Behind a mower's snow plow, each lifting arm is held in a fork by two 16 mm pins. Design the fork's inner plate. Taking the upper pin as zero, rearward and upward positive, the lower pin is at (-69, -35). The back of the plow's face runs from (-126, -35) down to a bend at (-123, -121), then slopes forward to (-155, -181). From there a flange runs back to (-124, -179). A 40 mm square cross tube with 2 mm walls ends against the plate; its lower front corner is at (-124, -95), and water must not stay in it. Raised, the plow tips back 18°. A kerb struck at one end of the plow can load a pin with 6,000 N. Salt and slush are usual. Make 1,600 a year.

The plate passes the arm's load into face, flange and tube, so it needs a long welded foot and a compact eye. It is laser-cut S235, 5 mm thick.

The foot follows the back of the face past its bend and stands on the flange, which supports the plow's lower edge. The corner is cut off 10 mm from the flange's bend, to keep clear of its radius. From the foot the outline tapers to an 18 mm radius round the upper pin, and covers the whole end of the tube on the way.

Both pin holes are 16.3 mm. If this plate took the full 6,000 N alone, the eye's (36 - 16.3) × 5 = 98 mm² would see 61 MPa. Two 6 mm holes just above the tube's lower wall vent it during welding and drain it afterwards. One is halfway between front and rear. Alone it would drain only part of the water: with the plow raised the tube's floor falls 16° to the rear and would keep water 4 mm deep. The second hole is therefore close against the rear wall, centred 35 mm behind the tube's front and 5 mm above its underside, so that the tube empties whenever the plow is raised.

CAD program (OpenSCAD, mm):

```openscad
// Plow web. y runs to the rear and z up, from the mower's origin; the upper pin, the brief's zero, is at y -516, z 205.

$fn = 96;

VENT_D = 6;
PIN = 16;
PIN_PLAY = 0.3;
PLOW_T = 3;
PLOW_FACE = [[-676, 20], [-642, 85], [-648, 245], [-686, 326], [-672.4, 332.4]];
PLOW_FLANGE = [36, 5];  // length, angle
PLOW_PINS = [[-516, 205], [-585, 170]];
FORK_T = 5;
PLOW_TUBE = 40;
PLOW_TUBE_WALL = 2;
PLOW_TUBE_Z = 110;

function polar(centre, radius, angle) =
    [centre[0] + radius * cos(angle), centre[1] + radius * sin(angle)];

function heading(a, b) = atan2(b[1] - a[1], b[0] - a[0]);

// The turn from one heading to another, from -180 to 180.
function turn(before, after) = (after - before + 540) % 360 - 180;

// The polyline that runs at that distance to the left of the points.
function beside(points, gap) = [
    for (i = [0 : len(points) - 1])
        let (
            p = points[i],
            before = i > 0 ? heading(points[i - 1], p) : heading(p, points[1]),
            after = i < len(points) - 1 ? heading(p, points[i + 1]) : before,
            half = turn(before, after) / 2
        )
        polar(p, gap / cos(half), before + half + 90)
];

// The arc that rounds the corner p between a and b.
function fillet(a, p, b, radius) =
    let (
        before = heading(a, p),
        bend = turn(before, heading(p, b)),
        side = sign(bend) * 90,
        start = polar(p, -radius * tan(abs(bend) / 2), before),
        centre = polar(start, radius, before + side),
        steps = max(1, ceil(abs(bend) * $fn / 360))
    )
    [for (i = [0 : steps]) polar(centre, radius, before - side + bend * i / steps)];

// The points of an outline through (u, v) corners; a third number is the corner's radius.
function outline(corners) =
    let (n = len(corners))
    [
        for (i = [0 : n - 1])
            let (c = corners[i])
            each len(c) > 2
                ? fillet(corners[(i + n - 1) % n], c, corners[(i + 1) % n], c[2])
                : [c]
    ];

PLOW_BACK = beside(PLOW_FACE, -PLOW_T);
PLOW_TAIL = polar(PLOW_FACE[0], PLOW_FLANGE[0], PLOW_FLANGE[1]);
EDGE_SLOPE = heading(PLOW_FACE[0], PLOW_FACE[1]);
PLOW_LEAN = heading(PLOW_FACE[1], PLOW_FACE[2]) - 90;

// The point where the line from p touches the eye around the pin.
function touch(pin, radius, p, side) =
    polar(pin, radius, heading(pin, p) + side * acos(radius / norm([p[0] - pin[0], p[1] - pin[1]])));

// A plate's profile: a foot through the corners, and a round eye at the pin.
module lug(corners, pin, radius, bore) {
    a = corners[0];
    b = corners[len(corners) - 1];
    difference() {
        union() {
            polygon(outline(concat(corners, [touch(pin, radius, b, 1), touch(pin, radius, a, -1)])));
            translate(pin) circle(radius);
        }
        translate(pin) circle((bore + PIN_PLAY) / 2);
    }
}

// The point at that height on the back of the plow's upright face.
function plow_back(z) =
    let (a = PLOW_BACK[1], b = PLOW_BACK[2])
    [a[0] + (b[0] - a[0]) * (z - a[1]) / (b[1] - a[1]), z];

// The point that far behind and above the lower front corner of the plow's tube.
function on_plow_tube(back, up) =
    polar(polar(plow_back(PLOW_TUBE_Z), back, PLOW_LEAN), up, PLOW_LEAN + 90);

// One plate of the fork that takes an arm; the toe is the lower end of its foot.
module plow_fork(toe) {
    difference() {
        lug(concat([plow_back(170), PLOW_BACK[1]], toe), PLOW_PINS[0], 18, PIN);
        translate(PLOW_PINS[1]) circle((PIN + PIN_PLAY) / 2);
    }
}

inside = beside([PLOW_FACE[1], PLOW_FACE[0], PLOW_TAIL], PLOW_T);
corner = inside[1];
tail = inside[2];

rotate([90, 0, 90])
    linear_extrude(FORK_T)
        difference() {
            plow_fork([
                polar(corner, 10, EDGE_SLOPE),
                polar(corner, 10, PLOW_FLANGE[1]),
                polar(tail, 2, PLOW_FLANGE[1] + 180),
                concat(polar(tail, 8, 60), 6)
            ]);
            // vent and drain the tube; the rear one empties it when the plow is raised
            for (back = [PLOW_TUBE / 2, PLOW_TUBE - PLOW_TUBE_WALL - VENT_D / 2])
                translate(on_plow_tube(back, PLOW_TUBE_WALL + VENT_D / 2))
                    circle(VENT_D / 2);
        }
```
